This container feeds texture compound by gravity into a hand-held spray gun, and the user's second hand carries it. The gun's spigot, 50.8 mm in diameter with shallow barbs, rises 18.5 mm above a 56 mm collar, square to the spray axis; a 12.7 mm wide hose clamp goes round the joint, 3.5 mm above the collar. The top should be level when the gun points up 35 to 45°. It must hold 7 L to the brim and still 6 L with the gun level, and weigh up to 12 kg full. From the collar, there is room for 500 mm of height, and for 450 mm of length and 200 mm of width overall. Compound dries on it and is knocked or rinsed off; 6,000 a year.

The neck is bent 39°, so with the gun level the hopper leans 39° forward. An open top would then lose over half its 7.8 L. The front is therefore closed by a hood, and a 118 × 104 mm filling hole sits in a lower deck behind it; only about 0.9 L is lost.

A closed hood and a hollow handle can't come off a solid core, so the hopper is blow-moulded in HDPE, which flexes and sheds dried compound. The mould parts along the middle, through neck and handle. Sides are slightly crowned and corners rounded, so that the wall, nominally 2.5 mm, stretches evenly and stays stiff. The filling hole is routed afterwards.

The neck is 56 mm outside, like the collar it stands on, and is bored to 51 mm, which slips over the spigot until the clamp draws it into the barbs. Its straight part is 18 mm long, enough for the 12.7 mm band.

A hand that carries 12 kg needs four fingers in the handle, and they take about 90 mm. The opening is therefore about 94 mm high; with the lower arm 48 mm further up the rear wall it would be only 46 mm, which takes two fingers. The grip stands about 35 mm off the wall, to leave room for the fingers, and the lower arm's underside rises towards it, so that compound runs back out of the hollow.

The model, in FreeCAD:

```python
"""Hopper."""

import FreeCAD as App
import Part
from FreeCAD import Vector
from math import cos, degrees, pi, radians, sin, tan

TILT = 39
NECK_D, SKIN = 56, 2.5
NECK_LENGTH = 18
CROWNS = (4, 2)
FUNNEL = [[(-9, 49, 55, 22, 30, 26.5), (-9, 67, 74, 48, 32, 23), (-13, 86, 91.5, 75, 34, 20), (-19, 105, 109, 103, 36.5, 18)],
          [(-58, 212, 177.5, 212, 48.5, 16)],
          [(-64.5, 230, 186.5, 230, 50.5, 16), (-71, 248, 191.5, 248, 52.5, 16)],
          [(-107, 349, 208, 349, 64, 16)]]
BAND_FRONT, BAND_REAR, BAND_HALF, BAND_CORNER = -118, 217, 69.5, 18
BAND_BOTTOM, BAND_TOP, BAND_ROUND, SHOULDER_LEAN = 358, 372, 6, 6
HOOD_Z, HOOD_END, DECK_Z, TOP_CROWN, TOP_ROUND = 407, 56, 396, 1200, 7
FILL_AT, FILL_SIZE = 137, (118, 104, 16)
HANDLE = [(175, 381, 8), (231, 394, 15), (285, 372, 16), (253, 241, 16), (157, 213, 8), (157, 263, 8), (228, 260, 8), (244, 354, 6), (175, 355, 8)]  # takes four fingers
HANDLE_HALF, HANDLE_ROUND, HANDLE_BLEND = 14, 7, 3


def outline(corners, inset=0):
    """The edges in the XZ plane through corners (x, z) or (x, z, radius), anticlockwise seen from -y.

    An inset needs a radius at every corner.
    """
    points = [Vector(c[0], 0, c[1]) for c in corners]
    stops = []
    for k, (_, _, *radius) in enumerate(corners):
        point = points[k]
        if not radius:
            stops.append([point])
            continue
        before = (point - points[k - 1]).normalize()
        after = (points[(k + 1) % len(points)] - point).normalize()
        half = before.getAngle(after) / 2
        reach = radius[0] * tan(half)
        gap = radius[0] * (1 / cos(half) - 1)
        arc = [(point - before * reach, before),
               (point + (after - before).normalize() * gap, (before + after).normalize()),
               (point + after * reach, after)]
        stops.append([p + Vector(0, -1, 0).cross(along) * inset for p, along in arc])
    edges = []
    for k, stop in enumerate(stops):
        edges.append(Part.LineSegment(stops[k - 1][-1], stop[0]).toShape())
        if len(stop) == 3:
            edges.append(Part.Arc(*stop).toShape())
    return edges


def drafted(edges, rise, angle):
    """A solid raised from a smooth closed outline that runs anticlockwise about rise, its walls leaning inward."""
    up = Vector(rise).normalize()
    walls = []
    for edge in edges:
        first, last = edge.FirstParameter, edge.LastParameter
        foot = edge.valueAt(first)
        lean = up.cross(edge.tangentAt(first)) * (rise.Length * tan(radians(angle)))
        slant = Part.LineSegment(foot, foot + rise + lean).toShape()
        if isinstance(edge.Curve, Part.Circle):
            walls.append(slant.revolve(edge.Curve.Center, edge.Curve.Axis, degrees(last - first)))
        else:
            walls.append(slant.extrude(edge.valueAt(last) - foot))
    caps = []
    for pick in (min, max):
        loop = [pick(wall.Edges, key=lambda e: e.CenterOfMass.dot(up)) for wall in walls]
        caps.append(Part.Face(Part.Wire(loop)))
    return Part.makeSolid(Part.Shell(walls + caps))


def pad(corners, depth, angle, round_off, inset=0):
    """An outline raised from the XZ plane towards -y with draft."""
    height = depth - inset
    solid = drafted(outline(corners[::-1], inset), Vector(0, -height, 0), angle)
    edges = [e for e in solid.Edges if e.CenterOfMass.y < -height + 0.01]
    return solid.makeFillet(round_off - inset, edges)


def rim(faces):
    """The edges round a patch of faces."""
    edges = [edge for face in faces for edge in face.Edges]
    return [edge for edge in edges if sum(edge.isSame(other) for other in edges) == 1]


def hopper_section(front, rear, half, corner, inset=0):
    """A round-cornered section with crowned sides through two points (x, z); a circle if the corners meet."""
    front, rear = (Vector(x, 0, z) for x, z in (front, rear))
    centre = (front + rear) * 0.5
    a, b, r = (rear - front).Length / 2 - inset, half - inset, corner - inset
    along = (rear - front).normalize()
    roundness = (r / b) ** 4
    end, side = (radians(crown + (22.5 - crown) * roundness) for crown in CROWNS)
    cx, cy = a - r, b - r
    for _ in range(5):  # the crowns take the corners' centres inward
        cx, cy = a - r - cy * tan(end / 2), b - r - cx * tan(side / 2)
    quarter = [(cx + r * cos(t), cy + r * sin(t)) for t in (end, pi / 4, pi / 2 - side)]
    top = [*quarter, (0, b), *((-x, y) for x, y in quarter[::-1]), (-a, 0)]
    points = [centre + along * x + Vector(0, y, 0) for x, y in top + [(-x, -y) for x, y in top]]
    return Part.Wire([Part.Arc(*(points * 2)[k:k + 3]).toShape() for k in range(0, 16, 2)])


def hopper_form(inset=0, neck_stock=0):
    """The blown shape, or with an inset the room inside it."""
    tilt = radians(TILT)
    axis, across = Vector(sin(tilt), 0, cos(tilt)), Vector(cos(tilt), 0, -sin(tilt))
    ends = [axis * NECK_LENGTH + across * (side * NECK_D / 2) for side in (-1, 1)]
    neck = hopper_section(*((p.x, p.z) for p in ends), NECK_D / 2, NECK_D / 2, inset)
    rise = 0.35 * inset  # above the bend the walls lean out, so the room's sections lie higher
    lofts = [[hopper_section((x0, z0 + rise), (x1, z1 + rise * (z1 > NECK_D)), half, corner, inset) for x0, z0, x1, z1, half, corner in rows]
             for rows in FUNNEL]
    band = [hopper_section((BAND_FRONT, z), (BAND_REAR, z), BAND_HALF, BAND_CORNER, inset) for z in (BAND_BOTTOM + rise, BAND_TOP)]
    crown = (Vector(0, 0, HOOD_Z - TOP_CROWN), Vector(1, 0, 0))
    top = Part.Face(Part.Wire(outline([
        (BAND_FRONT - 5, HOOD_Z - inset), (HOOD_END - rise, HOOD_Z - inset, 18 - inset),
        (HOOD_END + HOOD_Z - DECK_Z - rise, DECK_Z - inset, 6 + inset), (BAND_REAR + 5, DECK_Z - inset),
        (BAND_REAR + 5, HOOD_Z + 20), (BAND_FRONT - 5, HOOD_Z + 20)])))  # hood in front, lower deck behind
    top.rotate(*crown, -5)
    handle = pad(HANDLE, HANDLE_HALF, 2, HANDLE_ROUND, inset)
    handle = handle.fuse(handle.mirror(Vector(0, 0, 0), Vector(0, 1, 0)))

    head = Part.makeLoft([lofts[-1][-1], band[0]], True)
    head = head.fuse(Part.Face(band[0]).extrude(Vector(0, 0, BAND_TOP - BAND_BOTTOM - rise)))
    bottom = [e for e in head.Edges if BAND_BOTTOM - 0.1 < e.CenterOfMass.z < BAND_BOTTOM + 1]
    head = head.makeFillet(BAND_ROUND - inset, bottom)
    head = head.fuse(drafted(band[1].Edges, Vector(0, 0, HOOD_Z + 5 - BAND_TOP), SHOULDER_LEAN))
    head = head.cut(top.revolve(*crown, 10))
    top_faces = [face for face in head.Faces if face.BoundBox.ZMin > BAND_TOP + 5]
    head = head.makeFillet(TOP_ROUND - inset, rim(top_faces))

    form = Part.makeCylinder(NECK_D / 2 - inset, NECK_LENGTH + neck_stock, axis * -neck_stock, axis)
    for below, sections in zip([[neck], *lofts], lofts):
        form = form.fuse(Part.makeLoft([below[-1], *sections], True, False, False, 8))
    form = form.fuse(head).fuse(handle)
    # the two loops where the handle runs into the rear wall
    box = App.BoundBox(BAND_REAR - 50, -HANDLE_HALF - 1, 200, BAND_REAR + 1, HANDLE_HALF + 1, HOOD_Z)
    roots = [e for e in form.Edges if all(box.isInside(p) for p in e.discretize(9))]
    return form.makeFillet(HANDLE_BLEND + inset, roots)


fill = Part.makeBox(FILL_SIZE[0], FILL_SIZE[1], 10, Vector(FILL_AT - FILL_SIZE[0] / 2, -FILL_SIZE[1] / 2, DECK_Z - 8))
uprights = [e for e in fill.Edges if abs(e.tangentAt(e.FirstParameter).z) > 0.99]
fill = fill.makeFillet(FILL_SIZE[2], uprights)
hopper = hopper_form().cut(hopper_form(SKIN, 1)).cut(fill)

result = hopper
Part.show(result)
```
